- Takes heat from a servo's motor to the outside air and forms part of the case wall.
- Two identical pieces are stacked in a 9 mm space between plastic parts of 40.5 × 20 mm.
- Datum: middle of that footprint.
- Motor: steel can 17 mm across at x 10.45, joined with thermal compound. It gives off 1.13 W for minutes, and 13.6 W for seconds.
- Four 2 mm screws on 36 × 15.5 mm clamp the stack.
- A circuit board lies inside the stack: 17.1 mm wide from x −15.5 to 0.4, narrowing to 10.4 mm at x −18.8.
- Plastic ribs that line up the stack need 17.4 mm of inside width.
- 100,000 a year.

Heat has to cross from a round can to a flat outer wall, so the piece is metal and fits the can closely. The bore is 17.1 mm, which leaves 0.05 mm all round for the compound. Outside it the wall is about 1.4 mm thick at the sides.

At 100,000 a year, die casting in A380 gives the outline and the board's bay in one shot. Only the round holes are cut. The bore is cast undersize, then reamed parallel with a 0.3 mm lead-in, because a cast bore must taper. The four 2.2 mm screw holes are drilled in a jig.

Each ring is 4.5 mm high, half the space. With 1° of draft its outside shrinks by only 0.08 mm a side from bottom to top.

The bay is 17.5 mm wide and leaves metal in the corners for the screws. A wall of about 1.2 mm stays between the bay and the motor.

CAD program (FreeCAD, mm):

```python
"""Heat sink ring."""

import math

import FreeCAD as App
import Part
from FreeCAD import Vector

case_l, case_w, corner_r = 40.5, 20, 1.5
ring_h = 4.5
wall = 1.25
inner_w = case_w - 2 * wall
screw_pitch = (36, 15.5)
screw_hole_d = 2.2
output_x = -10
output_centres, train_centres = 11.15, 9.3
middle_x = output_x + output_centres
motor_x = middle_x + train_centres
bay_x = 4
bay_post_r = 2.35
bay_corner_r = 0.5
motor_d = 17
motor_play = 0.1
ring_draft, ring_bore, ring_lead_in = 1, motor_d + motor_play, 0.3
screw_places = [(sx * screw_pitch[0] / 2, sy * screw_pitch[1] / 2) for sx in (-1, 1) for sy in (-1, 1)]


def outline(arcs, z):
    """A closed wire of arcs (x, y, radius, start angle, end angle), joined by straight lines."""
    def point(x, y, r, angle):
        a = math.radians(angle)
        return Vector(x + r * math.cos(a), y + r * math.sin(a), z)

    edges = []
    for i, (x, y, r, start, end) in enumerate(arcs):
        p = point(x, y, r, end)
        edges.append(Part.Arc(point(x, y, r, start), point(x, y, r, (start + end) / 2), p).toShape())
        q = point(*arcs[(i + 1) % len(arcs)][:4])
        if p.distanceToPoint(q) > 1e-6:
            edges.append(Part.LineSegment(p, q).toShape())
    return Part.Wire(edges)


def case_outline(z, inset):
    x, y = case_l / 2 - corner_r, case_w / 2 - corner_r
    r = corner_r - inset
    return outline([(x, y, r, 0, 90), (-x, y, r, 90, 180), (-x, -y, r, 180, 270), (x, -y, r, 270, 360)], z)


def bay_outline(z, grow):
    """The room for the board, between the screw posts and the motor's wall."""
    motor_r = ring_bore / 2 + wall
    post_x, post_y = -screw_pitch[0] / 2, screw_pitch[1] / 2
    r = bay_corner_r + grow
    right_x = bay_x - bay_corner_r
    side_y = inner_w / 2 - bay_corner_r
    # the corner where the motor's wall meets the end of the bay
    horn_y = math.sqrt((motor_r + bay_corner_r) ** 2 - (motor_x - right_x) ** 2)
    horn_angle = math.degrees(math.atan2(horn_y, motor_x - right_x))
    upper = [
        (right_x, horn_y, r, -horn_angle, 0),
        (right_x, side_y, r, 0, 90),
        (post_x + bay_post_r + bay_corner_r, side_y, r, 90, 180),
        (post_x, post_y, bay_post_r - grow, 0, -90),
        (wall - case_l / 2 + bay_corner_r, post_y - bay_post_r - bay_corner_r, r, 90, 180),
    ]
    lower = [(x, -y, radius, -end, -start) for x, y, radius, start, end in reversed(upper)]
    motor_wall = (motor_x, 0, motor_r - grow, 180 + horn_angle, 180 - horn_angle)
    return outline([motor_wall] + upper + lower, z)


def ring_casting():
    draft = ring_h * math.tan(math.radians(ring_draft))
    body = Part.makeLoft([case_outline(0, 0), case_outline(ring_h, draft)], True, True)
    bay = Part.makeLoft([bay_outline(0, draft), bay_outline(ring_h, 0)], True, True)
    return body.cut(bay)


ring = ring_casting()
ring = ring.cut(Part.makeCylinder(ring_bore / 2, ring_h + 2, Vector(motor_x, 0, -1)))
ring = ring.cut(Part.makeCone(ring_bore / 2, ring_bore / 2 + ring_lead_in, ring_lead_in,
                              Vector(motor_x, 0, ring_h - ring_lead_in)))
for x, y in screw_places:
    ring = ring.cut(Part.makeCylinder(screw_hole_d / 2, ring_h + 2, Vector(x, y, -1)))

result = ring
Part.show(result)
```
